A switch shaft carries its lever on a long overhang, and needs a bearing close to it. Datum: the shaft's axis, at the bearing face toward the lever; x points away from the lever, z forward.
- The shaft turns 100°, together with an acetal sleeve pressed on it, 7.95 across. The sleeve's 10.4 flange rests on the bearing face and passes on the lever's end thrust.
- Mounting face: a plastic housing at z -12.5, with fixing points for 2.9 screws at x 8.5, y ±13.
- Someone may force the handle with 4.5 N m. At an arm of 20 that puts 4500/20 = 225 N across the lever, 29 from this bearing. The next bearing is 33 on the other side, so this one takes 225 x (29 + 33)/33 = 420 N along y.
- Room: a cover's walls at x -2.1 and y ±20.3, and its snap hooks at x 1 to 8, which bend in to y ±18 as the cover goes on; another mechanism's foot at x 23.
- Indoors, 6,000 cycles. 40,000 a year.

A load of 420 N across the shaft, 12.5 above a plastic face, calls for a stiff part with a wide foot. An angle of 1.5 steel sheet gives both. It is punched and bent in one tool, which suits 40,000 a year, and zinc-plated against rust.

The upright stands in the plane of the load, so the sheet is loaded edgewise and hardly bends. Its eye is 8.1, which lets the sleeve turn. The sleeve presses on it with 420/(8 x 1.5) = 35 MPa.

The foot is 35.2 wide and leaves 3 of steel outside each screw hole. With the screws 26 apart, the tilting load is about 420 x 12.5/26 = 200 N on one screw. From the foot the flanks taper up to a radius of 7.5 round the eye, since the load's lever shrinks toward the shaft.

The foot is 13 long and points away from the lever, where there is room. The bend has an inside radius of 1.5, and the screw heads stand clear of it.

CAD program (OpenSCAD, mm):

```openscad
// Lever bracket. The axes point as in the brief, but the origin lies 31.5 from the bearing face,
// away from the lever, and 45 behind the shaft's axis.

$fn = 96;

SHEET = 1.5;  // thickness of the steel
POLE_PITCH = 23;
WAIST_DEPTH = 32.5;
SNAP_Z = 45;
FRAME_H = 35.2;
FRAME_SCREW_Y = 13;
FRAME_SCREW_D = 3.2;
// x of the bearing face and of the foot's free end, and the radius round the eye
BRACKET_X = -31.5;
BRACKET_END = -18.5;
BRACKET_R = 7.5;
BRACKET_SCREWS = [for (up = [-1, 1]) [-POLE_PITCH, up * FRAME_SCREW_Y]];
SLEEVE_D = 8;
SLEEVE_PLAY = 0.05;
eps = 0.01;

foot = WAIST_DEPTH;
inside = BRACKET_X + SHEET;

function arc(centre, radius, start, end, steps = $fn / 4) =
    [for (i = [0 : steps])
        let (angle = start + (end - start) * i / steps)
        centre + radius * [cos(angle), sin(angle)]];

// A round hole at each place, along Z.
module bore(places, diameter, start, end) {
    for (place = places)
        translate([place.x, place.y, start - eps])
            cylinder(d = diameter, h = end - start + 2 * eps);
}

// The bracket's eye, and the flanks that run from it to the full width; so long below the shaft.
module bracket_outline(length) {
    shoulder = [FRAME_H / 2, WAIST_DEPTH + 3 * SHEET - SNAP_Z];
    difference() {
        hull() {
            circle(r = BRACKET_R);
            translate([-shoulder.x, -length])
                square([2 * shoulder.x, length + shoulder.y]);
        }
        circle(r = SLEEVE_D / 2 + SLEEVE_PLAY);
    }
}

// The bent sheet, seen along Y.
module section() {
    bend = [inside + SHEET, foot + 2 * SHEET];
    top = SNAP_Z + BRACKET_R + 1;
    polygon(concat(
        [[BRACKET_END, foot], [BRACKET_END, foot + SHEET]],
        arc(bend, SHEET, 270, 180),
        [[inside, top], [BRACKET_X, top]],
        arc(bend, 2 * SHEET, 180, 270)
    ));
}

// What rounds the foot's free corner at +Y.
module corner_cut() {
    translate([BRACKET_END - SHEET, FRAME_H / 2 - SHEET, foot - eps])
        linear_extrude(SHEET + 2 * eps)
            difference() {
                square(SHEET + eps);
                circle(r = SHEET);
            }
}

module bracket() {
    difference() {
        intersection() {
            rotate([90, 0, 0])
                linear_extrude(FRAME_H + 2 * eps, center = true)
                    section();
            translate([BRACKET_X - eps, 0, SNAP_Z])
                rotate([90, 0, 90])
                    linear_extrude(eps - BRACKET_X)
                        bracket_outline(SNAP_Z - foot + eps);
        }
        corner_cut();
        mirror([0, 1, 0]) corner_cut();
        bore(BRACKET_SCREWS, FRAME_SCREW_D, foot, foot + SHEET);
    }
}

bracket();
```
